This is the backbone of a small walking robot; head, legs, arms and battery all hang on it. One a year.

Datum: neck axis at x = y = 0, y rearward, z = 0 at the hip servos' seats.
- The neck servo stands on top, its seat at z = 2: boss of 11 mm on the axis, M2 screws at x ±12, y 14 and 27.
- Two head posts, 5.5 mm hexagons 20 mm ahead of the axis and 8 mm to each side, swing 90° either way past the frame.
- Two hip servos, 32 mm wide, hang at x ±32, y 77: 8 mm pilot, M2 screws at ±9.5 by ±8.
- Ahead of y = 62 the hips roll below, the backs of their brackets at y = 58.5; sides no deeper than 15 mm there.
- Shoulder plates rest at z = -31: M3 at x ±61, y 77 and 109.
- A battery plate lies against z = -33: M3 at x ±61, y 109 and x ±58, y 124.
- A rocker switch needs an opening of 12.9 x 19.2 mm at the rear.
- Cables rise through three grommets, each for a hole of 15 mm, at x ±24, y 45 and x 0, y 42. Their loom to the head, 11.4 mm wide, is tied to the deck at y 64.
- Loads: 75 N up at the neck; 115 N inward, 31 mm below a shoulder seat.

The seats lie on two levels, 33 mm apart, so I fold one sheet into a hat: a deck for neck and hips, two walls, and brims for shoulders and battery. It is 2 mm 5052-H32, laser cut and bent, brims first and then walls. For a single piece that needs no tooling, and there are no joints between the loads.

The walls stand 49 mm from the middle inside, which clears the hip servos by 1 mm. Ahead of y = 62 they shrink to a rib 9 to 13 mm deep, so the hips can roll beneath while the deck's edge stays stiff. Only the 5 mm radius in the rib's rear corner goes deeper: it passes 15 mm at y = 61 and reaches 18 mm at y = 62. That misses the limit for 1 mm. It is 2.5 mm behind the hip brackets, so they don't meet it, but WALL_FRONT must still go from 62 to 63: the radius then passes 15 mm only at y = 62. Behind the rib the walls run down to the brims.

Round the neck the deck is a nose 32 mm wide that widens only from y = 12. At a quarter turn the hexagon posts then pass its edge with 0.8 mm to spare. The switch sits on a tab at the rear of the deck, where a hand can reach it.

CAD program (build123d, mm):

```python
"""Trunk frame. A hat section: the deck carries the neck and hip servos, the brims carry the shoulders.
The main switch sits on a tab at the back, clear of the loom and of the floor in a fall."""

from build123d import *

THIN = 1.5
THICK = 2
M2_CLEAR = 2.4
M3_CLEAR = 3.4
SERVO_HEAD = 12
SERVO_WIDTH = 32
HORN_FACE = 18.5
TAIL_PILOT_HOLE = 8.4
SIDE_HOLES = [(x, y) for x in (14, 27) for y in (-12, 12)]
TAIL_HOLES = [(y, z) for y in (-9.5, 9.5) for z in (-8, 8)]
BOSS_D = 11
LEG_X, HIP_Y = 32, 20
HIP_BACK = 38.5  # thigh axis to the hip servo's horn
ROLL_Y = HIP_Y + HIP_BACK + HORN_FACE
TRUNK_HALF, TRUNK_DEPTH, TRUNK_FLANGE = 51, 33, 17
DECK_FRONT, DECK_BACK, WALL_FRONT, WALL_BACK, WALL_RIB = 20, 96, 62, 131, 13
NOSE_ROOT = 12  # where the deck widens behind the neck, clear of the head posts at a quarter turn
GROMMET_X = 24
GROMMET_Y = 45
GROMMET_HOLE = 15
SWITCH_X, SWITCH_Y, SWITCH_CUT = -30, 107, (12.9, 19.2)  # 21 x 15 snap-in rocker
SHOULDER_SCREWS = [(61, 77), (61, 109)]
GUARD_SCREW = (58, 124)
LEAD_Y = 42
LOOM, DECK_TIE_Y = (11.4, 8.4), 64  # width and height of the bundle to the head, and where it is tied down
SHOULDER_Y = 94


def outline(*points, mode=Mode.ADD):
    """A polygon in the sketch at hand; a third number rounds that corner."""
    with BuildSketch() as shape:
        Polygon(*[p[:2] for p in points], align=None)
        for x, y, r in (p for p in points if len(p) == 3):
            fillet(shape.vertices().sort_by_distance((x, y, 0))[0], r)
    add(shape.sketch, mode=mode)


def holes(d, *centres):
    with Locations(*centres):
        Circle(d / 2, mode=Mode.SUBTRACT)


def slot(length, width, centre, angle=0):
    with Locations(centre):
        SlotOverall(length, width, rotation=angle, mode=Mode.SUBTRACT)


def tail_holes():
    """Where a plate sits on a servo's tail; x runs across the case, y along its axis."""
    holes(TAIL_PILOT_HOLE, (0, 0))
    holes(M2_CLEAR, *TAIL_HOLES)


def fold(face, at, toward, width, angle=90, t=THIN):
    """Adds a bend to the sheet drawn on the plane `face`, at the edge whose middle is `at` and which
    looks `toward` (degrees). Gives the flange's plane: x along the bend, y away from it."""
    root, up = face.from_local_coords(at), face.z_dir
    out = face.x_dir.rotate(Axis((0, 0, 0), up), toward)
    along = out.cross(up)
    centre = root + up * (2 * t if angle > 0 else -t)
    with BuildSketch(Plane(root + up * t / 2, along, out)) as section:
        Rectangle(width, t)
    revolve(section.sketch, Axis(centre, along if angle > 0 else -along), abs(angle))
    turn = Axis((0, 0, 0), along)
    return Plane(centre + (root - centre).rotate(turn, angle), along, up.rotate(turn, angle))


edge, nose, knee = TRUNK_HALF - 2 * THICK, SERVO_WIDTH / 2, 2 * THICK - TRUNK_DEPTH
brim_in, brim_out, bend_back = TRUNK_HALF + THICK, TRUNK_HALF + TRUNK_FLANGE, ROLL_Y + 6
wall = Plane.YZ.offset(TRUNK_HALF - THICK)
with BuildPart() as frame:
    with BuildSketch():
        outline((0, -SERVO_HEAD), (nose, -SERVO_HEAD, 11), (nose, NOSE_ROOT, 3), (edge, DECK_FRONT), (edge, bend_back + 3, 2), (edge - 12, DECK_BACK, 12), (0, DECK_BACK))
        holes(BOSS_D + 2, (0, 0))
        holes(M2_CLEAR, *[(y, x) for x, y in SIDE_HOLES if y > 0])
        with Locations((LEG_X, ROLL_Y)):
            tail_holes()
        holes(GROMMET_HOLE, (GROMMET_X, GROMMET_Y), (0, LEAD_Y))
        slot(5, THICK, (LOOM[0] / 2 + THICK / 2, DECK_TIE_Y), 90)
        slot(26, 18, (0, 81))
    extrude(amount=THICK)
    fold(Plane.XY, (edge, (DECK_FRONT + bend_back) / 2), 0, bend_back - DECK_FRONT, -90, THICK)
    with BuildSketch(wall):
        outline((DECK_FRONT, -THICK), (DECK_FRONT, -9, 3), (WALL_FRONT - 20, -WALL_RIB, 20), (WALL_FRONT, -WALL_RIB, 5), (WALL_FRONT, knee), (WALL_BACK, knee),
                (WALL_BACK, knee + 4, 3), (bend_back, -5, 3), (bend_back, -THICK))
        holes(11, (76, -15.5))
        holes(8, (92, -18))
    extrude(amount=THICK)
    fold(wall, ((WALL_FRONT + WALL_BACK) / 2, knee), -90, WALL_BACK - WALL_FRONT, 90, THICK)
    with BuildSketch(Plane.XY.offset(-TRUNK_DEPTH)):
        outline((brim_in, WALL_FRONT), (brim_out, WALL_FRONT, 6), (brim_out, WALL_BACK - 16, 14), (brim_in + 6, WALL_BACK, 4), (brim_in, WALL_BACK))
        holes(M3_CLEAR, *SHOULDER_SCREWS, GUARD_SCREW)
        slot(22, 7, (SHOULDER_SCREWS[0][0], SHOULDER_Y - 1), 90)
    extrude(amount=THICK)
    mirror(about=Plane.YZ)
    with BuildSketch(), Locations((SWITCH_X, SWITCH_Y)):
        with Locations((0, -2.5)):
            RectangleRounded(SWITCH_CUT[0] + 9, SWITCH_CUT[1] + 12, 4)
        Rectangle(*SWITCH_CUT, mode=Mode.SUBTRACT)
    extrude(amount=THICK)

result = frame.part
```
